- Insulating carrier for two charging contacts on the flank of a driverless truck.
- Datum: its centre. Behind it is a flat steel plate with an opening 150 mm long and 140 mm high, M8 threads 100 mm to either side of the centre, and 20 mm clearance holes behind the contacts' outer screws.
- Contacts: copper bars 240 × 38.1 × 12.7 mm with square corners, lying level, 46 mm above and below the centre. They must stand proud of the carrier.
- Each bar is fixed from the front by three M5 screws, at 0 and ±105 mm along its length. Two conductors of 17.7 mm diameter reach its back, at ±50 mm.
- 48 V, 100 A. The station's sprung pads press each bar with 150 N.
- Dust and splashes; passing loads may brush it.
- 300 a year.

The piece has to insulate, take threads and shrug off knocks. Acetal does all three and absorbs little water. At 300 a year it is milled from 20 mm plate; a mould would not pay.

- The block is 340 × 190 mm, so it covers the opening all round and the steel backs it against the pads.
- Each bar lies in a pocket 10 mm deep and stands 2.7 mm proud. The pocket is 250 mm long for a 240 mm bar, so the cutter's 5 mm corner radii lie beyond the bar's square ends.
- Between the pockets 53 mm of plastic keeps the poles apart.
- The 10 mm floor holds the M5 threads, and 18 mm holes let the conductors through to the bars.
- Two 9 mm holes take the fixing screws.
- A 5 mm chamfer round the front lets a passing load slide off.

The part in build123d (millimetres):

```python
"""Charging block. The origin is the centre of its back face; x runs along the bars, y up, and z outward to the front."""

import math
from functools import cache
from build123d import *

def grid(us, vs):
    return [(u, v) for u in us for v in vs]


def span(size, middle=0):
    return middle - size / 2, middle + size / 2


def oblong(us, vs, radius=0):
    return [(us[0], vs[0], radius), (us[1], vs[0], radius), (us[1], vs[1], radius), (us[0], vs[1], radius)]


T13 = 12.7
T38 = 38.1
CLEAR = {3: 3.4, 4: 4.5, 5: 5.5, 6: 6.6, 8: 9, 10: 11, 12: 13.5, 16: 17.5}
CHARGE_BLOCK = (340, 190, 20)
CONTACT = (240, T38, T13)
CONTACT_PITCH = 92
CONTACT_SINK = 10
SLEEVE_HOLE = 18
CHARGE_CHAMFER, POCKET_R, CONTACT_POCKETS = 5, 5, [(span(CONTACT[0] + 10), span(CONTACT[1] + 0.5, y)) for y in span(CONTACT_PITCH)]
CHARGE_SCREWS = grid(span(200), (0,))
CONTACT_SCREWS = grid(span(100), span(CONTACT_PITCH))
FACE_SCREWS = grid((-105, 0, 105), span(CONTACT_PITCH))
WAY = {"x": Vector(1, 0, 0), "y": Vector(0, 1, 0), "z": Vector(0, 0, 1)}
CUT = Mode.SUBTRACT


def spot(axis, at, u, v):
    """A point on the plane square to that axis: u and v are the other two coordinates, in the order x, y, z."""
    return Vector({"x": (at, u, v), "y": (u, at, v), "z": (u, v, at)}[axis])


def centre_line(corners, closed=False):
    """Lines and tangent arcs through corners (x, y, z, radius)."""
    points, runs, edges = [Vector(c[:3]) for c in corners], [], []
    for k, (corner, p) in enumerate(zip(corners, points)):
        if len(corner) < 4 or not corner[3]:
            runs.append([p])
            continue
        back, on = (points[k - 1] - p).normalized(), (points[(k + 1) % len(points)] - p).normalized()
        half, r = math.acos(back.dot(on)) / 2, corner[3]
        runs.append([p + back * (r / math.tan(half)), p + (back + on).normalized() * (r / math.sin(half) - r), p + on * (r / math.tan(half))])
    for k, run in enumerate(runs):
        following = runs[(k + 1) % len(runs)][0]
        if len(run) == 3:
            edges.append(Edge.make_three_point_arc(*run))
        if (closed or k < len(runs) - 1) and (following - run[-1]).length > 1e-6:
            edges.append(Edge.make_line(run[-1], following))
    return Wire(edges)


def sketch(axis, at, corners):
    """A closed outline of corners (u, v, radius) on the plane square to that axis."""
    with BuildSketch({"x": Plane.YZ.offset(at), "y": Plane.XZ.offset(-at), "z": Plane.XY.offset(at)}[axis], mode=Mode.PRIVATE) as outline:
        make_face(centre_line([(c[0], c[1], 0, *c[2:]) for c in corners], closed=True).edges())
    return outline.sketch


def prism(axis, start, end, corners, mode=Mode.ADD):
    extrude(sketch(axis, start, corners), end - start, dir=WAY[axis], mode=mode)


def block(xs, ys, zs, radius=0, mode=Mode.ADD):
    prism("z", *zs, oblong(xs, ys, radius), mode)


def seats(axis, at, centres, way=1):
    """Places whose z points along the axis (way -1: against it)."""
    return [Location(Plane(spot(axis, at, *c), WAY["y" if axis == "x" else "x"], WAY[axis] * way)) for c in centres]


def boss(axis, start, end, diameter, centres=((0, 0),), mode=Mode.ADD):
    with Locations(*seats(axis, (start + end) / 2, centres)):
        Cylinder(diameter / 2, abs(end - start), mode=mode)


def drill(axis, start, end, diameter, centres=((0, 0),)):
    boss(axis, start, end, diameter, centres, CUT)


@cache
def make_charging_block():
    long, high, thick = CHARGE_BLOCK
    with BuildPart() as part:
        block(span(long), span(high), (0, thick))
        chamfer(part.edges().group_by(Axis.Z)[-1], CHARGE_CHAMFER)
        for pocket in CONTACT_POCKETS:
            block(*pocket, (thick - CONTACT_SINK, thick), POCKET_R, CUT)
        drill("z", 0, thick, CLEAR[8], CHARGE_SCREWS)
        drill("z", 0, thick, SLEEVE_HOLE, CONTACT_SCREWS)
        drill("z", 0, thick, 5, FACE_SCREWS)
    return part.part


result = make_charging_block()
```
